A toy robot's right arm is a hollow shell in two halves. This is the half next to the body, and it carries the arm on the shoulder. Positions are from the shoulder axis, widths from the toy's middle.

- The shoulder peg's end is 6.0 mm round with two flats 4.6 mm apart, from 29.6 to 32.9 mm out. A 1.75 mm pilot in it takes a 2.2 × 6.5 mm screw with a 4.2 mm head.
- The body's flank reaches 29.3 mm out.
- The outer half meets this one in a plane 39.7 mm out at the shoulder, leaning outward by 5.1° on the way down. Its two 4.6 mm bosses have 3.8 mm noses, 0.6 mm long, and pilots for the same screws: 2.3 forward and 18.4 below, and 16.1 forward and 33.9 below. Its 1.9 mm socket is 14.1 above.
- The two halves also hold the fist. Its neck, 8.6 mm square with chamfered corners, lies half in each and leaves the arm 25.0 forward and 37.3 below, pointing forward and 21° down. Inside the arm's 1.7 mm end wall it has a flange 11.4 mm across and 1.2 mm thick.
- No screw may show from the front or outside.
- A child may pull the arm off sideways with 90 N.
- 200,000 a year.

The peg decides this half. A round hub, 21.6 mm across, reaches in to 29.6 mm, so only its face comes near the body, with 0.3 mm to spare. The rest of the shell stays about 31 mm out or more and can't rub as the arm turns.

In the hub is a socket with two flats, 0.1 mm larger than the peg's end, so that arm and peg turn together. A screw from inside the arm bears on a 1.4 mm floor and holds the peg. At 90 N the head loads that floor in shear with 90 / (π × 4.2 × 1.4) = 4.9 MPa.

Two deep wells open toward the body and hide the screws that close the arm. Each head bears 1.7 mm from the joint, and a recess there takes the nose of the boss opposite. A 1.8 mm dowel lines up the top. At the wrist the end wall has half of an 8.8 mm square opening for the fist's neck.

The half is moulded in ABS with 1.7 mm walls. Wells, hub and socket all lie along the mould's opening.

The model, in CadQuery:

```python
"""Right arm inner.

X runs rearward and Y up from the floor, with the shoulder axis at Y = 137.5. Z is the width from the toy's middle.
The half is drawn with Z outward and mirrored at the end, so the finished part lies at negative Z.
"""

import math
import cadquery as cq


class Form:
    """A sculpted body. Each row is (place along it, from and to across it, depth on +Z, depth on -Z)."""

    def __init__(self, rows, full=0.2, facet=0, smooth=True, lean=((2, 2), (2, 2)), at=(0, 0, 0), seam=(0, 0)):
        self.rows = rows
        self.full = full  # 0 is an ellipse, 1 nearly square
        self.facet = facet  # a chamfered section instead, as a share of its size
        self.smooth = smooth
        self.lean = lean  # how far the first and last face lean in, on +Z and on -Z
        self.at = at  # origin and angle of its axis in the parting plane
        self.seam = seam  # the parting plane: Z at Y = 0, and its slope


def even(*rows):
    """Rows of a body that is as wide to one side as to the other: (place, half width, depth, depth)."""
    return [(s, -w, w, *depths) for s, w, *depths in rows]


WALL, DRAFT, BOSS_DRAFT = 1.7, 2.0, 0.6
CLEAR_D, WELL_D, WELL_WALL, WELL_FLOOR = 2.4, 4.7, 1.1, 1.7
SPIGOT_D, SPIGOT_IN, DOWEL_D = 3.8, 0.6, 1.8
SLIP = 0.1
SHOULDER_Y = 137.5
SHOULDER_FACE_X = 29.6
PEG_KEY = (6.0, 4.6)
PEG_END = 33.0
HUB_D = 9.0
HUB_END = 34.4
DRUM_HUB_R = 10.8
FIST_SEAM = (52.1, -0.09)
PAULDRON = Form(even((130, 9.8, 13.2, 7.8), (133.6, 12.4, 14.8, 8.7), (140, 13.6, 15.8, 8.3), (146, 12.8, 15.6, 7.6), (149.6, 10.8, 14.4, 6.9)), full=0.35, lean=((26, 16), (2, 6)), seam=FIST_SEAM)
SHOULDER_FIN = Form(even((143, 10.8, 11.2, 6.4), (153.6, 9, 7.8, 6), (157.3, 5.6, 5, 4.6)), facet=0.36, smooth=False, seam=FIST_SEAM)
BICEPS = Form(even((-27, 7.8, 7.5, 7.6), (-13, 8.7, 9, 8.6), (-1, 9.8, 10.7, 8.3)), full=0.05, at=(0, SHOULDER_Y, -7), seam=FIST_SEAM)
BICEPS_GROOVE, BICEPS_SCREW = -12.6, -18.5
FIST_ELBOW, FIST_WRIST = (-2.6, 108.8, -69), -24.0
GAUNTLET = Form(even((FIST_WRIST, 8.4, 8.2, 7.6), (-19, 8.8, 8.6, 7.8), (-2, 9.4, 9.8, 8), (8.5, 7, 8.6, 7)), facet=0.33, smooth=False, at=FIST_ELBOW, seam=FIST_SEAM)
GAUNTLET_SCREW, GAUNTLET_RIBS = -14.5, (-9.5, -11.6, -13.7, -15.8)
GAUNTLET_RIDGE = [(-7.5, -18.5), (-10.4, -17), (-11.6, -8.5), (-12.6, -7.5), (-12.6, -3), (-8, -1)]
GAUNTLET_PLATE = [(-5.2, 3), (5.2, 3), (5.2, -8), (3.8, -22.6), (-3.8, -22.6), (-5.2, -8)]
WRIST_NECK = 4.3


def tan(degrees):
    return math.tan(math.radians(degrees))


def level(seam, y):
    """Z of a parting plane at height y."""
    return seam[0] + seam[1] * y


def spot(at, u, s):
    """A point given across and along a slanted axis."""
    c, d = math.cos(math.radians(at[2])), math.sin(math.radians(at[2]))
    return (at[0] + u * c - s * d, at[1] + u * d + s * c)


def slanted(at, points):
    return [spot(at, *p) for p in points]


def flipped(points):
    return [(-x, y) for x, y in reversed(points)]


def oblong(x0, x1, y0, y1):
    return [(x0, y0), (x1, y0), (x1, y1), (x0, y1)]


def grown(points, by):
    """A polygon with each side moved outward."""
    p = [complex(*q) for q in points]
    way = math.copysign(1, sum((a.conjugate() * b).imag for a, b in zip(p, p[1:] + p[:1])))
    out = [-1j * way * (b - a) / abs(b - a) for a, b in zip(p, p[1:] + p[:1])]
    corners = [q + by * (m + n) / (1 + (m * n.conjugate()).real) for q, m, n in zip(p, out[-1:] + out, out)]
    return [(q.real, q.imag) for q in corners]


def flat(corners):
    return cq.Face.makeFromWires(cq.Wire.makePolygon(corners, close=True))


def prism(points, z0, z1, draft=0.0):
    """A polygon drawn at z0 and carried to z1; it narrows on the way by its draft."""
    a = [cq.Vector(*p, z0) for p in points]
    b = [cq.Vector(*p, z1) for p in grown(points, -abs(z1 - z0) * tan(draft))]
    sides = [flat([a[k - 1], a[k], b[k], b[k - 1]]) for k in range(len(a))]
    return cq.Solid.makeSolid(cq.Shell.makeShell([flat(a), flat(b), *sides]))


def post(at, d, z0, z1, draft=BOSS_DRAFT):
    """A round boss or hole of diameter d at z0; it narrows toward z1 by its draft."""
    plane, high = cq.Plane((*at, z0), (0.6, 0.8, 0), (0, 0, z1 - z0)), abs(z1 - z0)
    if draft:
        body = cq.Solid.makeCone(d / 2, d / 2 - high * tan(draft), high)
    else:
        body = cq.Solid.makeCylinder(d / 2, high)
    return body.moved(cq.Location(plane))


def turned(profile, at=(0, 0)):
    """A solid of revolution about Z from its outline (radius, z), closed to the axis at both ends."""
    corners = [(0, profile[0][1]), *profile, (0, profile[-1][1])]
    face = flat([(at[0] + 0.6 * r, at[1] + 0.8 * r, z) for r, z in corners])
    return cq.Solid.revolve(face, 360.0, cq.Vector(*at, 0), cq.Vector(*at, 1))


def beyond(seam, side, reach=300):
    """All that lies on one side of a parting plane."""
    corners = [(y, level(seam, y)) for y in (-reach, reach)] + [(y, side * reach) for y in (reach, -reach)]
    return cq.Workplane("YZ", origin=(-reach, 0, 0)).polyline(corners).close().extrude(2 * reach)


def along(stations, values, s, smooth):
    """A size between two rows, on a straight line or on a curve that never overshoots them."""
    s = min(max(s, stations[0]), stations[-1])
    k = min(sum(a <= s for a in stations), len(stations) - 1) - 1
    rates = [(v - u) / (b - a) for u, v, a, b in zip(values, values[1:], stations, stations[1:])]
    step = stations[k + 1] - stations[k]
    t = (s - stations[k]) / step
    if not smooth:
        return values[k] + rates[k] * step * t
    slopes = [rates[0], *(2 * p * q / (p + q) if p * q > 0 else 0 for p, q in zip(rates, rates[1:])), rates[-1]]
    return (1 + 2 * t) * (1 - t) ** 2 * values[k] + t * t * (3 - 2 * t) * values[k + 1] + t * (1 - t) * step * ((1 - t) * slopes[k] - t * slopes[k + 1])


def section(form, side, s, u0, u1, depth, lean, inset):
    """Half an outline across the body, from rim to rim, with draft at both."""
    half = (u1 - u0) / 2
    if form.facet:
        cut = max(form.facet * (min(half, depth) + inset) - 0.59 * inset, 0.3)
        side_of = [(half, 0), (half - (depth - cut) * tan(DRAFT), depth - cut), (half - cut - depth * tan(DRAFT), depth)]
    else:
        a, b, c, d, e = (p + (q - p) * form.full for p, q in zip((0.45, 0.77, 0.9, 0.29, 1.2), (0.9, 1, 1, 0.8, 1)))
        high = depth * 128 / (14 * a + 42 * c + 70 * e)
        lean_in = a * high * tan(DRAFT)
        side_of = [(half, 0), (half - lean_in, a * high), (b * (half - lean_in), c * high), (d * (half - lean_in), e * high)]
    points = []
    for u, h in side_of + flipped(side_of):
        x, y = spot(form.at, (u0 + u1) / 2 + u, s + h * lean)
        points.append(cq.Vector(x, y, level(form.seam, y) + side * h))
    return cq.Wire.makePolygon(points) if form.facet else cq.Wire.assembleEdges([cq.Edge.makeBezier(points)])


def hull(form, side, inset=0.0):
    """The half of a body on that side of its parting, with its skin moved in by inset."""
    stations, leans = [r[0] for r in form.rows], form.lean[side < 0]
    first, last = (s + way * inset / math.cos(math.radians(a)) for s, way, a in zip((stations[0], stations[-1]), (1, -1), leans))

    def size(column, way, s):
        values, rolls = [way * r[column] for r in form.rows], [math.radians(a) for a in range(-75, 76, 15)]
        return way * (min if inset > 0 else max)(along(stations, values, s + inset * math.sin(a), form.smooth) - inset * math.cos(a) for a in rolls)

    places = [first, *(s for s in stations[1:-1] if first + 0.5 < s < last - 0.5), last]
    if form.smooth:  # sections at even steps along the skin, so that the loft doesn't bulge
        fine, count = [first + (last - first) * k / 60 for k in range(61)], 13 if len(stations) > 3 else 7
        outline = [(s, size(1, -1, s), size(2, 1, s), size(3 + (side < 0), 1, s)) for s in fine]
        run = [0]
        for a, b in zip(outline, outline[1:]):
            run.append(run[-1] + math.hypot(b[0] - a[0], math.dist(a[1:], b[1:]) / 1.5))
        places = [along(run, fine, run[-1] * k / (count - 1), False) for k in range(count)]
    sections = []
    for s in places:
        share = (s - first) / (last - first)
        lean = (1 - share) * tan(leans[0]) - share * tan(leans[1])
        sections.append(section(form, side, s, size(1, -1, s), size(2, 1, s), size(3 + (side < 0), 1, s), lean, inset))
    # the skin's own faces come first in the loft, before its ends
    skin_count = 1 if form.smooth else (len(sections) - 1) * len(sections[0].Edges())
    skin = cq.Solid.makeLoft(sections, not form.smooth).Faces()[:skin_count]
    ends = (sections[0], sections[-1])
    chords = [cq.Edge.makeLine(w.startPoint(), w.endPoint()) for w in ends]
    caps = [cq.Face.makeFromWires(cq.Wire.assembleEdges([*w.Edges(), chord])) for w, chord in zip(ends, chords)]
    rim = [e for f in skin for e in f.Edges() if abs(e.positionAt(0.5).z - level(form.seam, e.positionAt(0.5).y)) < 1e-4]
    parting = cq.Face.makeFromWires(cq.Wire.assembleEdges(rim + chords))
    return cq.Solid.makeSolid(cq.Shell.makeShell([*skin, *caps, parting]))


def stencil(form, side, outline, draft):
    """An outline carried out through a body's skin, where it has its drawn size."""
    z, deep = level(form.seam, outline[0][1]), max(row[3 + (side < 0)] for row in form.rows)
    return prism(grown(outline, (deep + 2) * tan(draft)), z - side * 3, z + side * (deep + 4), draft)


def raised(form, side, high, outline):
    """A panel that stands proud of a body's skin."""
    return cq.Workplane(obj=stencil(form, side, outline, BOSS_DRAFT)).intersect(cq.Workplane(obj=hull(form, side, -high)))


def sunk(form, side, deep, outline):
    """What a groove or recess takes out of a body's skin."""
    return cq.Workplane(obj=stencil(form, side, outline, -BOSS_DRAFT)).cut(hull(form, side, deep))


def screw_seat(z, side):
    """Where a screw's head bears, in a well whose tube begins at z."""
    return z + side * WELL_FLOOR


def well_tube(at, z, side, long=24):
    return post(at, WELL_D + 2 * WELL_WALL, z, z + side * long, -BOSS_DRAFT)


def well(at, z, side, long=24):
    """The well of a screw, its hole, and the recess for the spigot of the boss that it meets."""
    seat, recess = screw_seat(z, side), z + side * SPIGOT_IN
    steps = [(SPIGOT_D + SLIP + 0.4, z - side * 0.01), (SPIGOT_D + SLIP, z + side * 0.2), (SPIGOT_D + SLIP, recess), (CLEAR_D, recess), (CLEAR_D, seat), (WELL_D, seat), (WELL_D + 2 * long * tan(BOSS_DRAFT), seat + side * long)]
    return turned([(d / 2, k) for d, k in steps], at)


def boss(at, z, side, d, long=24):
    return post(at, d, z, z + side * long, -BOSS_DRAFT)


def spigot(at, z, to, d):
    """The nose of a boss that ends at z, with a lead-in."""
    way = math.copysign(1, to - z)
    return turned([(d / 2, z - way * 0.5), (d / 2, to - way * 0.25), (d / 2 - 0.25, to)], at)


INNER = -1
SHOULDER = (0, SHOULDER_Y)
RIGHT_ARM_SCREWS = [spot(BICEPS.at, 0, BICEPS_SCREW), spot(FIST_ELBOW, 0, GAUNTLET_SCREW)]
RIGHT_ARM_DOWEL = (0, 151.6)


def peg_key(play, z0, z1):
    """The end of a shoulder peg: round, with two flats."""
    half = (PEG_KEY[1] + play) / 2
    flats = prism(oblong(-half, half, SHOULDER_Y - 5, SHOULDER_Y + 5), z0 - 1, z1 + 1, 0)
    return cq.Workplane(obj=post(SHOULDER, PEG_KEY[0] + play, z0, z1, 0)).intersect(cq.Workplane(obj=flats))


def closed_half(skin, room, seam, screws, dowel):
    """The inner arm half from its skin and its room, with wells and the peg's hub."""
    at_seam = [(at, level(seam, at[1])) for at in screws]
    dowel_z = level(seam, dowel[1])
    tubes = [*(well_tube(at, z + 1, INNER) for at, z in at_seam), boss(SHOULDER, HUB_END, INNER, HUB_D), boss(dowel, dowel_z + 1, INNER, 2.8)]
    wells = [*(well(at, z, INNER) for at, z in at_seam), *(post(at, SPIGOT_D + SLIP + 0.4, z, z + 1, 0) for at, z in at_seam)]
    return (
        skin.cut(room.cut(cq.Workplane().add(tubes)))
        .union(spigot(dowel, dowel_z, dowel_z + 2.2, DOWEL_D))
        .cut(cq.Workplane().add(wells))
        .cut(peg_key(SLIP, SHOULDER_FACE_X - 1, PEG_END))
        .cut(post(SHOULDER, CLEAR_D, PEG_END - 1, HUB_END + 1, 0))
    )


def shoulder_drum(inset=0.0):
    """The round hub of the shoulder, up to the parting plane."""
    drum = post(SHOULDER, 2 * (DRUM_HUB_R - inset), SHOULDER_FACE_X + inset, 41, -BOSS_DRAFT)
    return cq.Workplane(obj=drum).intersect(beyond(FIST_SEAM, INNER))


def right_arm_room(inset=WALL):
    forms = [PAULDRON, SHOULDER_FIN, BICEPS, GAUNTLET]
    return cq.Workplane().add([hull(form, INNER, inset) for form in forms] + [shoulder_drum(inset).val()]).combine()


def wrist_notch(side):
    half = WRIST_NECK + SLIP
    rows = even((FIST_WRIST - 1, half, half, half), (FIST_WRIST + 3, half, half, half))
    return hull(Form(rows, facet=0.25, smooth=False, at=FIST_ELBOW, seam=FIST_SEAM), side)


def right_arm_half(side):
    groove = slanted(BICEPS.at, oblong(-11, 11, BICEPS_GROOVE - 0.45, BICEPS_GROOVE + 0.45))
    skin = cq.Workplane(obj=hull(BICEPS, side)).cut(sunk(BICEPS, side, 0.5, groove))
    for form in [PAULDRON, SHOULDER_FIN, GAUNTLET]:
        skin = skin.union(hull(form, side))
    skin = skin.union(raised(GAUNTLET, side, 0.7, slanted(FIST_ELBOW, GAUNTLET_PLATE)))
    # the ridge along the top of the forearm, and the ribs beside it
    z = level(FIST_SEAM, spot(FIST_ELBOW, -10, -10)[1])
    ridge = [
        prism(slanted(FIST_ELBOW, GAUNTLET_RIDGE), z - side, z + side * 3.4, 3),
        *(prism(slanted(FIST_ELBOW, oblong(-10, -7, s - 0.75, s + 0.75)), z - side, z + side * 6.2, 1.5) for s in GAUNTLET_RIBS),
        prism(slanted(FIST_ELBOW, oblong(-11.4, -7, -4.6, 1)), z - side, z + side * 7, DRAFT),
    ]
    skin = skin.union(cq.Workplane().add(ridge).combine().cut(beyond(FIST_SEAM, -side)))
    skin = skin.union(shoulder_drum())
    return closed_half(skin, right_arm_room(), FIST_SEAM, RIGHT_ARM_SCREWS, RIGHT_ARM_DOWEL).cut(wrist_notch(side))


def make_right_arm_inner():
    return right_arm_half(INNER).mirror("XY")


result = make_right_arm_inner()
```
